- Job: the rocking arm of a stick-slip piezo drive. It holds the stack and presses a friction pad up against a slide.
- Datum: middle of the pad's contact face; x along the slide, z up.
- Pad: 3.6 × 1.4 × 0.4 mm, long side along x, pressed with about 32 N, passing up to 9.6 N along x.
- Stack: 2 × 2 × 5 mm, lengthwise along x, centre at x −5.5, z −1.5. Keep it compressed by 60 ±15 N. Leads leave towards −y.
- Seat: z −2, from x 18 outward, with M2 screws from below at x 20.4 and 25.4.
- Leaf spring underneath: pushes up with 43 N at x 4, z −2.6; its top rises to z −2 at x 18.
- Room: x −10.6 to 27.5, y ±4.4, above z −3.6. A fixed rail lies above z −0.3 beyond y 3.4.
- Clean room air, 10 to 40 °C; 900 a year.

The arm must squeeze the stack and let the pad rise, yet stay stiff along the slide. It is 17-4PH, milled, hardened to 42 HRC, then wire-eroded, so hardening cannot shift the window that sets the preload.

- **Preload.** The window is 4.96 mm long. Eight beams, 0.2 mm thick, 2.2 mm deep and 2.7 mm long, give 8 × 197,000 × 2.2 × 0.2³ / 2.7³ = 1,400 N/mm, slightly more with their corner radii: about 60 N over 0.04 mm. A window tolerance of ±0.01 mm changes that by 15 N.
- **Beam stress.** 3 × 197,000 × 0.04 × 0.2 / 2.7² = 650 MPa, which the hardened steel carries elastically.
- **Nose.** Its shoulders let a jig open the window for the stack.
- **Hinge.** It is 0.4 mm thick and centred at x 16, so the pad gets 43 × 12/16 = 32 N.
- **Clearance.** The shank is 1.2 mm thick, above the spring. Shank and root stop at y 3.1, beside the rail. The tail's top is 0.1 mm lower, because it rises 26/16 as far as the pad.

The part in CadQuery (millimetres):

```python
"""Flexure. The head hangs on eight beams, which preload the stack: a jig pushes the nose's shoulders back while the stack is bonded in.
The frame rocks on the hinge, and the spring under its cross bar lifts the pad against the slide.
With the slide out, the fixed rail catches the frame beside the head, where it doesn't bend the stack.
Drawn with its underside on z = 0, which is 2.6 below the pad's contact face."""

import cadquery as cq

LENGTH = 60
FLOOR = 4.5
RAISE = 0.5
LEDGE_X = 18
LEDGE_Z = 2
STRIP_T = 0.5
REBATE = 0.3
FLEX_X = (-10, 27.3)
FLEX_W = 8.4
FLEX_T = 2.2
FLEX_R = 1
STACK_L = 5
STACK_SQUEEZE = 0.04
PAD_W = 1.4
PAD_T = 0.4
BEAM, BEAM_PITCH, BAR, WIRE_R, NOSE_X, NOSE_W = 0.2, 1.2, 0.8, 0.15, (-3, -2.4), 3.8
SHANK_X, SHANK_T, HINGE_L, HINGE_T, LEAF_R = 4, 1.2, 4, 0.4, 0.5
FLANK_X, FLANK_Y, FLANK_R, TAIL_DROP = 3, 3.1, 3.5, 0.1  # shank, root and tail keep clear of the fixed rail
SPRING_T = 0.8
NOTCH_L = 3
NOTCH_DEPTH = 0.6
ROOT_HOLES = [(20.4, 0), (25.4, 0)]
STRIP_Z, ROOT_Z = FLOOR + RAISE + REBATE - STRIP_T, LEDGE_Z + SPRING_T
FLEX_Z, STACK_X = STRIP_Z - PAD_T - FLEX_T, NOSE_X[0] - STACK_L / 2
WINDOW_Y, GAP, HEAD_END = FLEX_W / 2 - BAR, BEAM_PITCH - BEAM, (3 * BEAM_PITCH + BEAM) / 2
FLEX_WINDOWS = [(NOSE_X[0] - STACK_L + STACK_SQUEEZE, -WINDOW_Y, NOSE_X[0], WINDOW_Y), (HEAD_END, -WINDOW_Y, HEAD_END + GAP, WINDOW_Y),
                *[(i * BEAM_PITCH - GAP / 2, s * PAD_W / 2, i * BEAM_PITCH + GAP / 2, s * WINDOW_Y) for i in (-1, 0, 1) for s in (-1, 1)]]
NOSE_SLITS = [(x, s * w / 2, -HEAD_END, s * WINDOW_Y) for x, w in ((STACK_X, NOSE_W), (NOSE_X[1], PAD_W)) for s in (-1, 1)]
RELIEFS = [(SHANK_X, SHANK_T), (LEDGE_X - HINGE_L, HINGE_T)]  # from here to the root the flexure is so thick


def rounded_block(x0, y0, x1, y1, radius):
    return (
        cq.Workplane("XY")
        .center((x0 + x1) / 2, (y0 + y1) / 2)
        .rect(x1 - x0, abs(y1 - y0))
        .extrude(FLEX_T)
        .edges("|Z")
        .fillet(radius)
    )


def side_cutter(x0, z0, x1, z1, radius=0):
    cutter = (
        cq.Workplane("XZ")
        .center((x0 + x1) / 2, (z0 + z1) / 2)
        .rect(x1 - x0, z1 - z0)
        .extrude(FLEX_W, both=True)
    )
    return cutter.edges("|Y").fillet(radius) if radius else cutter


flank = (
    cq.Workplane("XY")
    .center(FLANK_X + LENGTH / 2, FLANK_Y + FLANK_R)
    .slot2D(LENGTH, 2 * FLANK_R)
    .extrude(FLEX_T)
)
flexure = rounded_block(FLEX_X[0], -FLEX_W / 2, FLEX_X[1], FLEX_W / 2, FLEX_R).cut(flank)

for x0, y0, x1, y1 in FLEX_WINDOWS + NOSE_SLITS:
    flexure = flexure.cut(rounded_block(x0, y0, x1, y1, WIRE_R))

for x, thick in RELIEFS:
    flexure = flexure.cut(side_cutter(x, thick - FLEX_T, LEDGE_X, FLEX_T - thick, LEAF_R))
flexure = flexure.cut(side_cutter(LEDGE_X, 0, LEDGE_X + FLEX_X[1], ROOT_Z - FLEX_Z))

for z in (0, FLEX_T):  # the leads leave by one notch; the other keeps the pull central
    flexure = flexure.cut(
        side_cutter(STACK_X - NOTCH_L / 2, z - NOTCH_DEPTH, STACK_X + NOTCH_L / 2, z + NOTCH_DEPTH, LEAF_R)
    )
flexure = flexure.cut(side_cutter(FLEX_X[0], FLEX_T - TAIL_DROP, STACK_X, FLEX_T))

root_holes = cq.Workplane("XY").pushPoints(ROOT_HOLES).circle(2 / 2).extrude(FLEX_T)
result = flexure.cut(root_holes)
```
